- Needed: 600 a year, for the joint drives of a walking exoskeleton. The part hangs a belt-drive motor from its housing.
- Datum: the motor's axis, with Z 0 on its mounting face. The driven shaft is at X −90.65.
- Motor: 68 mm across, 380 g, below Z 0. Its pilot is 22 mm across and 2.5 mm high; three M4 threads lie on a 40 mm circle at 60, 180 and 300 degrees.
- Housing: two oblong pillars, one on either side of the X axis, with tops at Z 0 and two M4 threads in each, at (−34.65, ±29.5) and (−24.65, ±33.5).
- The motor's pulley, 37.4 mm across, begins at Z 5. Its belt is 1.2 mm thick over the pulley.
- The belt is tensioned by moving the motor 1.5 mm either way along X.
- The belt pulls with 48 N at peak.

Only 5 mm separates the motor's face from its pulley. A flat 4 mm plate fits there with 1 mm to spare.

The motor's screws lie 20 mm from its axis, where their heads would reach under the pulley and belt. They are therefore countersunk M4. The pillar screws lie clear of the belt and keep ordinary heads.

Four slots, 4.5 mm wide with 3 mm between their end centres, give the 1.5 mm of adjustment each way. No idler is needed.

The 22 mm bore locates the motor. The laser cuts it undersize and it is reamed in a jig, because a laser edge is too rough for a pilot. The outline is broad at the pillars and narrows to a round nose past the motor's axis. 6061-T6 is ample for 48 N.

The part in CadQuery (millimetres):

```python
"""Motor plate."""

import math
import cadquery as cq

LEAD = 0.5  # lead-in chamfer of seats, pilots and shaft ends
CLEAR = {2: 2.4, 3: 3.4, 4: 4.5, 5: 5.5, 6: 6.6}
SUNK = 2.24  # an ISO 10642 head, in screw diameters
PILLAR_SPOTS = ((56, 29.5), (66, 33.5))
BELT_PITCH = 3
BELT_TEETH = 105
MOTOR_TEETH = 40
INPUT_TEETH = 49
MOTOR_PILOT = 22
MOTOR_PCD = 40
PLATE_T, TENSION = 4, 1.5


def both(spots):
    """Spots and their twins across the X axis."""
    return [(x, way * y) for x, y in spots for way in (1, -1)]


BELT_SPAN = (BELT_TEETH - (MOTOR_TEETH + INPUT_TEETH) / 2) * BELT_PITCH / 2
MOTOR_X = round(BELT_SPAN - ((INPUT_TEETH - MOTOR_TEETH) * BELT_PITCH / math.pi) ** 2 / (8 * BELT_SPAN), 2)

plate = (
    cq.Workplane("XY")
    .polyline([(-43, -35), (-18, -42), (28, -17), (28, 17), (-18, 42), (-43, 35)])
    .close()
    .extrude(PLATE_T)
)
plate = plate.edges("|Z and <X").fillet(5)
plate = plate.edges("|Z and (<Y or >Y)").fillet(8)
plate = plate.edges("|Z and >X").fillet(16)

plate = (
    plate.faces(">Z")
    .workplane(origin=(0, 0, PLATE_T))
    .hole(MOTOR_PILOT)
    .edges(cq.selectors.NearestToPointSelector((0, 0, 0)))
    .chamfer(LEAD)
)
plate = (
    plate.faces(">Z")
    .workplane(origin=(0, 0, PLATE_T))
    .pushPoints([(x - MOTOR_X, y) for x, y in both(PILLAR_SPOTS)])
    .slot2D(2 * TENSION + CLEAR[4], CLEAR[4])
    .cutThruAll()
)
plate = (
    plate.faces(">Z")
    .workplane(origin=(0, 0, PLATE_T))
    .polarArray(MOTOR_PCD / 2, 60, 360, 3)
    .cskHole(CLEAR[4], SUNK * 4, 90)
)

result = plate
```
